This shaft carries a track robot's sprocket and takes its torque from a gearbox inside the hull. All positions are from the hull's outer face, outward.

- Gearbox shaft: 14 mm across, ending at 33, with a 5 mm key from 10 to 32. It slides in from inside.
- Two 6805 bearings (25 × 37 × 7) at 12 to 19 and 39 to 46, with a 20 mm spacer between their inner rings. The shaft must be held endwise in them.
- Lip seal 28 × 37 × 4, at 48 to 52. The fixed housing ends at 52.
- Sprocket: seats at 64 on a 24 mm register 3.4 deep, with four 5.3 mm screw sleeves on a 34 mm circle. There is room for 50 mm across behind it.

Torque is 5.8 N m rated, 12.5 N m when the brake holds. The track pulls sideways with about 450 N at 58. Speed is 480 rpm, in mud and splashes. Two per robot, 200 a year.

The gearbox shaft ends inside the bearings, so this one is hollow: a 14 mm bore with a keyway broached right through. The key passes 12.5 / 0.007 = 1,790 N over 22 × 2 mm, or 41 MPa. That and the lip seal's running land call for steel. C45 bears the key, but zinc plated all over it would fail the seal: in mud the land needs about 55 HRC, while zinc is soft and plain C45 has only about 200 HB. So the land is induction-hardened to 55 HRC from 47 to 53 and ground to Ra 0.2 to 0.8 µm without spiral marks. Zinc goes only where mud reaches, from 53 to the flange's face at 64. All else is masked, the journal too, whose fit zinc would spoil.

One 25 mm journal takes both bearings and the spacer. A shoulder at 46 stops the outer bearing's inner ring, and a groove at the inner end takes a circlip. The shoulder grows into the 28 mm seal land.

The flange is 43 mm across and 8 thick, which gives M5 its full 8 mm of thread. It starts at 56, 4 mm clear of the housing. A 23.96 mm spigot, 3 long, centres the sprocket, so the screws only clamp. The bore is open at this end, so through a dry joint water that creeps under the sprocket would get round the lip seal to the bearings. A thin bead of silicone sealant round the spigot's foot, inside the ring of screws, shuts the joint when the sprocket goes on. It is a neutral-cure grade, which doesn't attack steel or zinc, and is laid afresh whenever the sprocket has been off.

Journal, land and spigot are finished together on a mandrel in the bore, after hardening and before plating, so that the sprocket and the seal's land run true.

The model, in build123d:

```python
"""Drive shaft."""

import functools
import math
from build123d import *

def polar(radius, angle, centre=(0, 0)):
    return (centre[0] + radius * math.cos(math.radians(angle)), centre[1] + radius * math.sin(math.radians(angle)))


def circle_of(diameter, count, start=45):
    return [polar(diameter / 2, start + 360 * k / count) for k in range(count)]


def on(face, level, points=((0, 0),)):
    """Places on a face such as "+Z" or "-X", their z pointing out of it. Points are the other two coordinates, in order."""
    axis, places = "XYZ".index(face[1]), []
    out = [0, 0, 0]
    out[axis] = 1 if face[0] == "+" else -1
    for point in points:
        origin = list(point)
        origin.insert(axis, level)
        places.append(Location(Plane(origin, x_dir=(0, 1, 0) if axis == 0 else (1, 0, 0), z_dir=out)))
    return places


PITCH = {2.5: 0.45, 3: 0.5, 4: 0.7, 5: 0.8, 6: 1}
SPROCKET_SCREWS = circle_of(34, 4)
SHAFT_FLANGE = 64
DRIVE_KEY = (14, 5)
# C45; the seal's land is induction-hardened to 55 HRC from 47 to 53 and ground to Ra 0.2 to 0.8 without spiral marks; zinc only from 53 to 64.
# The sprocket goes on with a bead of neutral-cure silicone round the spigot's foot
DRIVE_SHAFT = [(7.3, 8), (12.1, 8), (12.5, 8.4), (12.5, 10.7), (11.95, 10.7), (11.95, 12), (12.5, 12), (12.5, 46), (13.7, 46), (14, 46.8), (14, 56), (21.2, 56), (21.5, 56.3),
               (21.5, 63.7), (21.2, SHAFT_FLANGE), (11.98, SHAFT_FLANGE), (11.98, 66.6), (11.58, 67), (7.3, 67), (7, 66.7), (7, 8.3)]
DOWN = (Align.CENTER, Align.CENTER, Align.MAX)


def wrap(circles, grow=0):
    """The closed line that runs counter-clockwise round circles (x, y, radius), as a belt does."""
    circles = [(Vector(x, y), r + grow) for x, y, r in circles]
    normals, edges = [], []
    for (a, ra), (b, rb) in zip(circles, circles[1:] + circles[:1]):
        along, lean = (b - a).normalized(), (ra - rb) / (b - a).length
        normals.append(along * lean + Vector(along.Y, -along.X) * math.sqrt(1 - lean**2))
    for k, (centre, radius) in enumerate(circles):
        before, after, (ahead, ahead_r) = normals[k - 1], normals[k], circles[(k + 1) % len(circles)]
        if radius:
            way = math.copysign(1, radius)
            turn = way * (way * math.degrees(math.atan2(before.cross(after).Z, before.dot(after))) % 360)
            edges.append(Edge.make_three_point_arc(centre + before * radius, centre + before.rotate(Axis.Z, turn / 2) * radius, centre + after * radius))
        edges.append(Edge.make_line(centre + after * radius, ahead + after * ahead_r))
    return Wire(edges)


def sharp(points):
    return [(*point, 0)[:3] for point in points]


def block(xs, ys, zs, mode=Mode.ADD):
    with Locations((min(xs), min(ys), min(zs))):
        Box(*(abs(b - a) for a, b in (xs, ys, zs)), align=Align.MIN, mode=mode)


def turned(profile, mode=Mode.ADD):
    revolve(Plane.XZ * Face(wrap(sharp(profile))), Axis.Z, mode=mode)


def drill(places, diameter, depth):
    with Locations(*places):
        Cylinder(diameter / 2, depth, align=DOWN, mode=Mode.SUBTRACT)


def tap(places, size, depth, blind=False):
    drill(places, size, depth)
    if blind:
        drill(places, size - PITCH[size], depth + 3 * PITCH[size])


def keyway(shaft, key, start, end):
    block((0, shaft / 2 + 0.46 * key), (-key / 2, key / 2), (start, end), Mode.SUBTRACT)


@functools.cache
def make_drive_shaft():
    with BuildPart() as part:
        turned(DRIVE_SHAFT)
        keyway(*DRIVE_KEY, 0, SHAFT_FLANGE + 3)
        tap(on("+Z", SHAFT_FLANGE, SPROCKET_SCREWS), 5, 8)
    return part.part


result = make_drive_shaft()
```
